The underside of a drone's round body, seen by every buyer. Datum: body centre at the seam, z up, y to the tail, arms every 60 degrees from x.

- Upper shell: meets it at z = 0, 296 mm across, and must be centred.
- Frame plate: underside at z = -8.4. Twelve 3.5 mm screws from below at radius 129, 18 degrees either side of each arm, clamp both shells.
- Arms: 46 mm wide, 11.6 mm deep below the seam, rising 4 degrees. They fold down by up to 90 degrees about radius 197, z = -2.5.
- Battery box: M3 into posts ending at z = -28.4, (±61, ±42). Its 88 x 176 mm pack must not rise.
- Passages: leg units, x = ±84 to ±142, 33 mm wide; their leads at ±(72, 24); antennas, 9 mm, radius 127, at 30 and 150 degrees; battery plug, 26 mm wide, y = 130; M8 socket (-63, 74); 5 mm door bolt (0, 99.4).
- Cooling air, rain, sun.
- 300 a year.

Sun and appearance lead to white ASA, injection moulded with 2 mm walls. All openings are cut straight down, so the mould opens in one direction without slides. The sprue sits on the flat floor, beside the battery opening.

The bowl is flat at z = -30.4, where the battery box seats. The opening there is 70 mm wide against the pack's 88, so 9 mm of edge on each side keeps the pack down.

Twelve hollow columns rise from the bowl to the frame plate. Screw heads sit up inside them on a 2 mm web, so short screws reach through the plate into the upper shell.

Six flared stubs meet the arms. Their ends are mitred at 41 degrees, half the fold less the arm's rise, so the folding arm clears them. Six short lips between the stubs centre the upper shell. Sixteen slots, 22 x 3 mm, pass air and drain water.

The model, in build123d:

```python
"""Lower shell."""

from functools import cache
from math import cos, hypot, radians, sin, tan
from build123d import *

ARMS = 6
HINGE_R = 197
RISE = 4
DRAFT = 1
PIN_DRAFT = 0.6
WALL = 2
BODY_R = 148
FLOOR_Z = -30.4
DOME = [(0, 47), (40, 46.2), (66, 44), (90, 39.5), (112, 31.5), (131, 20), (143, 9), (BODY_R, 0), (148.6, -3)]
BOWL = [(106, FLOOR_Z), (120, -27), (132, -19.5), (143, -9), (BODY_R, 0), (148.8, 3)]  # underside
ARCH = [(1.005, -0.04), (0.945, 0.22), (0.78, 0.48), (0.46, 0.77), (0.15, 0.955)]  # shares of half width and height
BELLY = [(1.005, -0.1), (0.99, 0.55), (0.55, 1.33)]  # the same, of a Bezier curve's poles
STUB = [(134, 1, 43, 31, 17), (142, 1, 34, 31.3, 17.5), (152, 0.9, 27.8, 31.6, 17), (165, 0.65, 24.7, 31.9, 15),
        (182, 0.3, 23.5, 32.2, 13), (200, 0, 23, 32.5, 11.6)]  # radius, lean, half width, height, depth
SEAL_GAP = 4
SPLIT_LEAN = 0.6
MITRE_GAP = 3.6
MITRE_PLAY = 0.8
BOSS_R = 129
BOSS_TURN = 18
SCREW_HOLE = 4
WELL_D = 7.8
BAY_W, BAY_L, BAY_CORNER = 70, 160, 14  # opening over the battery, whose edges keep the pack down
LEAD_SLOT = (32, 8)  # for the retract's leads
VENT_R, VENT_L, VENT_W, VENT_TURNS = 95, 22, 3, (26, 31, 36, 41)
LIP = [(143.6, -6), (146.7, -2), (146.7, 0), (145.6, 0), (145, 2.5), (143.9, 2.5)]  # locating lips
LIP_ARC = 14
BOX_L = 188
BOX_H = 65
BOX_EARS = [(x, y) for x in (-61, 61) for y in (-42, 42)]
DOOR_PLAY = 0.3
LATCH = (20, 9, 27)
LATCH_Z = 37
BOLT_D = 5
QS8 = (26, 13)
SOCKET_NOTCH = (117, 142)
OUTLET_AT = (-63, 74)
OUTLET_D = 8
ANTENNA_R = 127
ANTENNA_TURNS = (30, 150)
ANTENNA_D = 9
M3_HOLE = 3.4
LOWER_Z = -8.4
DOUBLER_T = 3.42
GROMMET_AT = (72, 24)
PIVOT_Z = -2.5
FOLD = 90
PIVOT_X = 118
PIVOT_DROP = 62
RETRACT_TOP = PIVOT_DROP - DOUBLER_T
CHEEK_GAP = 25.4
CHEEK = [(-34, RETRACT_TOP, 1), (-34, 14, 5), (-6, -8, 8), (7, -8, 8), (24, 13, 6), (24, 26, 6), (20, RETRACT_TOP, 1)]
FAR = 500


def polar(r, angle):
    return r * cos(radians(angle)), r * sin(radians(angle))


def outline(corners, plane=Plane.XZ):
    """A polygon on the plane; a third number rounds that corner."""
    with BuildSketch(plane) as sketch:
        Polygon(*[c[:2] for c in corners], align=None)
        for x, y, radius in (c for c in corners if len(c) > 2):
            fillet(sketch.vertices().sort_by_distance((x, y, 0))[0], radius)
    return sketch.sketch


def peg(d, start, end, draft=PIN_DRAFT):
    """A moulded boss or core pin, d across at height start; a positive draft narrows it toward end."""
    with BuildPart() as part:
        revolve(outline([(0, start), (d / 2, start), (d / 2 - abs(end - start) * tan(radians(draft)), end), (0, end)]), Axis.Z)
    return part.part


def inset(points, wall):
    """The points of a curve, moved by wall to the right of its direction; the first keeps its distance from the axis."""
    moved = []
    for k, (x, y) in enumerate(points):
        a, b = Vector(points[max(k - 1, 0)]), Vector(points[min(k + 1, len(points) - 1)])
        way = (b - a).normalized() if k else Vector(1, 0)
        moved.append((x + wall * way.Y, y - wall * way.X))
    return moved


def arch(x, half, high, lean=0):
    """The section of an arm at x: a pointed arch above the seam or, with a negative height, the belly below it."""
    flank = [(x - lean * abs(high) * v, half * u, high * v) for u, v in (ARCH if high > 0 else BELLY)]
    other = [(px, -py, pz) for px, py, pz in flank[::-1]]
    with BuildLine() as line:
        if high > 0:
            Spline([*flank, (x - lean * high, 0, high), *other], tangents=[(-lean, -0.1, 1), (lean, -0.1, -1)])
        else:
            Bezier(*flank, *other)
        Line(other[-1], flank[0])
    return Face(line.wire())


def joint_gap(side, mitre=45):
    """What the hinge takes off the end of a stub: the seal's room above the seam, the folding mitre below it."""
    lean = tan(radians(SPLIT_LEAN))
    knee = PIVOT_Z - (MITRE_GAP - MITRE_PLAY) / tan(radians(mitre))
    edge = [(-SEAL_GAP / 2 + 10 * lean, -10), (-SEAL_GAP / 2 - 40 * lean, 40)] if side > 0 else \
        [(-MITRE_GAP + 0.3, 10), (-MITRE_GAP, knee), (-MITRE_GAP - 15 * tan(radians(mitre)), knee - 15)]
    with BuildPart() as gap:
        extrude(outline([*edge, (20, edge[-1][1]), (20, edge[0][1])]), amount=32, both=True)
    return gap.part


@cache
def lens(side, wall=0):
    """The round body above (1) or below (-1) the seam, less a wall."""
    curve = inset(DOME if side > 0 else BOWL, side * wall)
    with BuildPart() as part:
        with BuildSketch(Plane.XZ.rotated((0, 0, 180 / ARMS))):
            with BuildLine():
                Spline(curve, tangents=[(1, 0), (0.15, -side)])
                Polyline(curve[-1], (0, curve[-1][1]), *([] if side > 0 else [(0, curve[0][1])]), curve[0])
            make_face()
        revolve(axis=Axis.Z)
    return part.part


@cache
def star(side, wall=0):
    """The body with its six flared stubs, less a wall."""
    sections = []
    for k, (x, lean, half, high, low) in enumerate(STUB):
        a, b = STUB[max(k - 1, 0)], STUB[min(k + 1, len(STUB) - 1)]
        flare = hypot(1, (a[2] - b[2]) / (b[0] - a[0]))
        sections.append(arch(x + wall * (b[0] == x), half - wall * flare, high - 1.3 * wall if side > 0 else wall - low, lean))
    with BuildPart() as stub:
        loft(sections)
    with BuildPart() as part:
        add(lens(side, wall))
        with PolarLocations(0, ARMS):
            add(stub.part)
    return part.part


SHELL_SCREWS = [polar(BOSS_R, k * 360 / ARMS + s * BOSS_TURN) for k in range(ARMS) for s in (-1, 1)]
WELL_Z = LOWER_Z - WALL
STUB_MITRE = FOLD / 2 - RISE
ANTENNAS = [polar(ANTENNA_R, angle) for angle in ANTENNA_TURNS]
BOX_FLOOR = FLOOR_Z - BOX_H
DOOR_PLACE = Pos(0, BOX_L / 2, BOX_FLOOR) * Rot(DRAFT, 0, 0)  # on the rear edge of the box's underside, leaning with its open end
LATCH_PLACE = DOOR_PLACE * Pos(0, WALL + LATCH[1] / 2, LATCH_Z)
BOLT_Y = (LATCH_PLACE * Pos(0, 0, LATCH[2])).position.Y

with BuildPart() as lip:
    revolve(outline(LIP, Plane.XZ.rotated((0, 0, 180 / ARMS - LIP_ARC / 2))), Axis.Z, LIP_ARC)
with BuildPart() as bosses:
    with Locations(SHELL_SCREWS):
        add(peg(WELL_D + 3.2, LOWER_Z, FLOOR_Z, -DRAFT))
    add(lens(-1, WALL / 2), mode=Mode.INTERSECT)
with BuildPart() as shell:
    add(star(-1))
    split(bisect_by=Plane.XY, keep=Keep.BOTTOM)
    add(star(-1, WALL), mode=Mode.SUBTRACT)
    with PolarLocations(HINGE_R, ARMS):
        add(joint_gap(-1, STUB_MITRE), mode=Mode.SUBTRACT)
    with PolarLocations(0, ARMS):
        add(lip.part)
    add(bosses.part)
    with Locations(SHELL_SCREWS):
        add(peg(WELL_D, WELL_Z, FLOOR_Z, -DRAFT), mode=Mode.SUBTRACT)
    with BuildSketch():
        RectangleRounded(BAY_W, BAY_L, BAY_CORNER)
        with Locations(SHELL_SCREWS):
            Circle(SCREW_HOLE / 2)
        with Locations(BOX_EARS):
            Circle(M3_HOLE / 2)
        with Locations((0, sum(SOCKET_NOTCH) / 2)):
            RectangleRounded(QS8[0] + 3, SOCKET_NOTCH[1] - SOCKET_NOTCH[0], 3)
        with Locations((0, BOLT_Y)):
            Circle(BOLT_D / 2 + DOOR_PLAY)
        with Locations(ANTENNAS):
            Circle(ANTENNA_D / 2 + 0.75)
        with Locations(OUTLET_AT):
            Circle(OUTLET_D / 2 + 0.1)
        with PolarLocations(0, 2):
            with Locations((PIVOT_X + (CHEEK[0][0] + CHEEK[-2][0]) / 2, 0)):
                RectangleRounded(CHEEK[-2][0] - CHEEK[0][0] + 2, CHEEK_GAP + 11, 2)
            with Locations(GROMMET_AT):
                SlotOverall(*LEAD_SLOT)
            with Locations([Location(polar(VENT_R, s * a), s * a) for a in VENT_TURNS for s in (-1, 1)]):
                SlotOverall(VENT_L, VENT_W)
    extrude(amount=-FAR, mode=Mode.SUBTRACT)

result = shell.part
```
